- At the tail of a small drone, this part holds the receiver's antenna crosswise behind the frame and cradles a small circuit board that carries the battery plug.
- Datum: centre of the craft at ground level; the tail is toward +y.
- The frame plate's underside is at z 29.5. Its fork leaves a gap 10.8 mm wide, open to the rear, with prongs ending at y 46.6.
- The board lies against that underside: 1.6 mm thick and 13.6 x 5.8 mm round y 41.2, with a 10 mm wide tongue forward. Two solder cups, 2.6 mm across and 5 mm apart, hang below it to z 25.3. A capacitor under the board's tongue reaches back to y 30.8 and must stay clear.
- A 4.8 mm post at (0, 34.6) ends at z 26.9. An M2 screw runs down into it through a brass sleeve, 3 mm across and 1 mm long, under the board.
- Antenna: 1.5 mm rod along x at y 56.7, z 15.5. Its 12.8 mm wide middle must stay free. It comes out by hand.
- Crashes bend it. 5,000 a year.

The antenna hangs out behind the craft, where a crash will find it, so I want a mount that bends and returns. I mould it in a hard grade of TPU, Shore 64 D.

The body is 16.5 mm wide with a pocket for the board, 0.15 mm clear all round. A slot under the pocket keeps the solder cups free. A key 10.5 mm wide rises between the fork's prongs and stops the part from turning on its single screw.

A tongue reaches forward over the post. It is 1.2 mm thick round the 1 mm sleeve, so the soft material is squeezed by 0.2 mm and the brass carries the clamp.

Two arms, 2 mm thick and 13 mm apart inside, run back and down past the antenna's middle. Each ends in a clip with a 1.5 mm bore and a 0.9 mm mouth that opens downward through a flared lead-in. The soft clips strip off the mould without slides.

The model, in FreeCAD:

```python
"""Tail mount."""

import math

import FreeCAD as App
import Part
from FreeCAD import Vector

SLEEVE_D = 3
TAIL_SLEEVE_L = 1
DRAFT = 0.6
PLATE_Z = 29.5
REAR_POST = (0, 34.6)
FORK_IN = 5.4
POST_D = 4.8
EAR_SQUEEZE = 0.2
PLUG_Y = 41.2
PLUG_PITCH = 5
PLUG_CUP_D = 2.6
CARRIER_W = 13.6
CARRIER_L = 5.8
CARRIER_T = 1.6
CARRIER_TONGUE, CARRIER_FRONT = 10, 23.8  # the rear post's screw clamps its tongue to the plate
CARRIER_Z = PLATE_Z - CARRIER_T
TAIL_EAR_Z = CARRIER_Z - TAIL_SLEEVE_L
TAIL_HALF, TAIL_Z, TAIL_FRONT, TAIL_REAR, TAIL_ARM_T, TAIL_ARM_R = 8.5, 25.3, 36.8, 47.8, 2, 0.5
TONGUE_HALF, TONGUE_FRONT = 4, 31.1
DIPOLE_Y = 56.7
DIPOLE_Z = 15.5
DIPOLE_D = 1.5
CLIP_R = 2.1
CLIP_GAP = 0.9
TAIL_BACK = [(53, PLATE_Z), (54.8, 27.5), (DIPOLE_Y + CLIP_R, DIPOLE_Z)]
SLOPE = math.tan(math.radians(DRAFT))
XZ = App.Rotation(Vector(1, 0, 0), 90)
YZ = App.Rotation(Vector(1, 1, 1), 120)


def flipped(points):
    return [(-p[0], *p[1:]) for p in points]


def both_sides(half):
    """The whole outline from its half on the +x side."""
    return half + flipped([p for p in half[::-1] if p[0]])


def shape(points, origin=Vector(0, 0, 0), rotation=App.Rotation()):
    """A flat face through corners (a, b) or (a, b, radius)."""
    corners, arcs = [Vector(p[0], p[1], 0) for p in points], []
    for k, p in enumerate(points):
        here = corners[k]
        if len(p) == 2:
            arcs.append([here])
            continue
        back = (corners[k - 1] - here).normalize()
        on = (corners[(k + 1) % len(points)] - here).normalize()
        r, half = p[2], back.getAngle(on) / 2
        middle = (back + on).normalize()
        arcs.append([here + back * (r / math.tan(half)), here + middle * (r / math.sin(half) - r), here + on * (r / math.tan(half))])
    edges = []
    for arc, following in zip(arcs, arcs[1:] + arcs[:1]):
        if len(arc) == 3:
            edges.append(Part.Arc(*arc).toShape())
        if (following[0] - arc[-1]).Length > 1e-6:
            edges.append(Part.makeLine(arc[-1], following[0]))
    face = Part.Face(Part.Wire(edges))
    face.Placement = App.Placement(origin, rotation)
    return face


def level(z):
    return Vector(0, 0, z)


def rib(profile, low, high):
    """A side profile (y, z) as a drafted wall about x = 0; low and high are (half thickness, z)."""
    side = shape(profile, Vector(-70, 0, 0), YZ).extrude(Vector(140, 0, 0))
    section = shape([(-low[0], low[1]), (low[0], low[1]), (high[0], high[1]), (-high[0], high[1])], Vector(0, -70, 0), XZ)
    return side.common(section.extrude(Vector(0, 140, 0)))


def carrier_outline(origin, grow=0.0):
    """The plug's board, about the plug."""
    wide, narrow, long, front = CARRIER_W / 2 + grow, CARRIER_TONGUE / 2 + grow, CARRIER_L / 2 + grow, CARRIER_FRONT - PLUG_Y - grow
    return shape(both_sides([(wide, long), (wide, -long), (narrow, -long, 1), (narrow, front, 1)]), origin)


def tail_arm():
    side = [(TAIL_REAR - 2, TAIL_Z), (TAIL_REAR - 2, PLATE_Z), (*TAIL_BACK[0], 1), (*TAIL_BACK[1], 1), TAIL_BACK[2], (DIPOLE_Y + CLIP_R - 0.1, DIPOLE_Z - CLIP_R, 1.7), (DIPOLE_Y - CLIP_R + 0.3, DIPOLE_Z - CLIP_R, 1.7), (51.2, TAIL_Z, 1.5)]
    arm = rib(side, (TAIL_ARM_T / 2 - 0.2, DIPOLE_Z - CLIP_R), (TAIL_ARM_T / 2, PLATE_Z))
    # the outlines of both flanks, but for their front ends
    edges = [e for e in arm.Edges if abs(e.CenterOfMass.x) > TAIL_ARM_T / 4 and e.CenterOfMass.y > TAIL_REAR - 1]
    return arm.makeFillet(TAIL_ARM_R, edges)


fall = SLOPE * (PLATE_Z - TAIL_Z)
tail = rib([(TAIL_FRONT, TAIL_Z), (TAIL_REAR - fall, TAIL_Z), (TAIL_REAR, PLATE_Z), (TAIL_FRONT + fall, PLATE_Z)], (TAIL_HALF - 0.3, TAIL_Z), (TAIL_HALF - 0.25, PLATE_Z))

# the tongue sits over the rear post, under the plug's board
tongue = shape(both_sides([(TONGUE_HALF, TAIL_FRONT + 1), (TONGUE_HALF, TONGUE_FRONT, 3)]), level(TAIL_Z))
tail = tail.fuse(tongue.extrude(Vector(0, 0, CARRIER_Z - TAIL_Z))).removeSplitter()
tail = tail.cut(Part.makeCylinder(POST_D / 2 + 0.1, TAIL_EAR_Z - TAIL_Z, Vector(*REAR_POST, TAIL_Z - EAR_SQUEEZE)))

arm = tail_arm()
for x in (-TAIL_HALF + TAIL_ARM_T / 2, TAIL_HALF - TAIL_ARM_T / 2):
    tail = tail.fuse(arm.translated(Vector(x, 0, 0))).removeSplitter()

# a key between the prongs of the plate's fork
key = shape(both_sides([(FORK_IN - 0.15, PLUG_Y + CARRIER_L / 2 + 0.4), (FORK_IN - 0.15, TAIL_REAR - 0.2)]), level(PLATE_Z))
tail = tail.fuse(key.extrude(Vector(0, 0, 0.8))).removeSplitter()

tail = tail.cut(carrier_outline(Vector(0, PLUG_Y, CARRIER_Z), 0.15).extrude(Vector(0, 0, CARRIER_T)))

a, r = PLUG_PITCH / 2, (PLUG_CUP_D + 1.4) / 2
slot = Part.Face(Part.Wire([
    Part.makeLine(Vector(-a, -r, 0), Vector(a, -r, 0)),
    Part.Arc(Vector(a, -r, 0), Vector(a + r, 0, 0), Vector(a, r, 0)).toShape(),
    Part.makeLine(Vector(a, r, 0), Vector(-a, r, 0)),
    Part.Arc(Vector(-a, r, 0), Vector(-a - r, 0, 0), Vector(-a, -r, 0)).toShape(),
]))
slot.translate(Vector(0, PLUG_Y, TAIL_Z))
tail = tail.cut(slot.extrude(Vector(0, 0, CARRIER_Z - TAIL_Z)))

tail = tail.cut(Part.makeCylinder(SLEEVE_D / 2, PLATE_Z - TAIL_Z + 2, Vector(*REAR_POST, TAIL_Z - 1)))

# clips for the dipole, with a lead-in
start = Vector(-TAIL_HALF - 1, DIPOLE_Y, DIPOLE_Z)
width = 2 * (TAIL_HALF + 1)
lead_in = shape(both_sides([(CLIP_GAP / 2, 0), (CLIP_GAP / 2, -1), (0.9, -CLIP_R - 0.1)]), start, YZ)
tail = tail.cut(Part.makeCylinder(DIPOLE_D / 2, width, start, Vector(1, 0, 0)))
tail = tail.cut(lead_in.extrude(Vector(width, 0, 0)))

result = tail.removeSplitter()
Part.show(result)
```
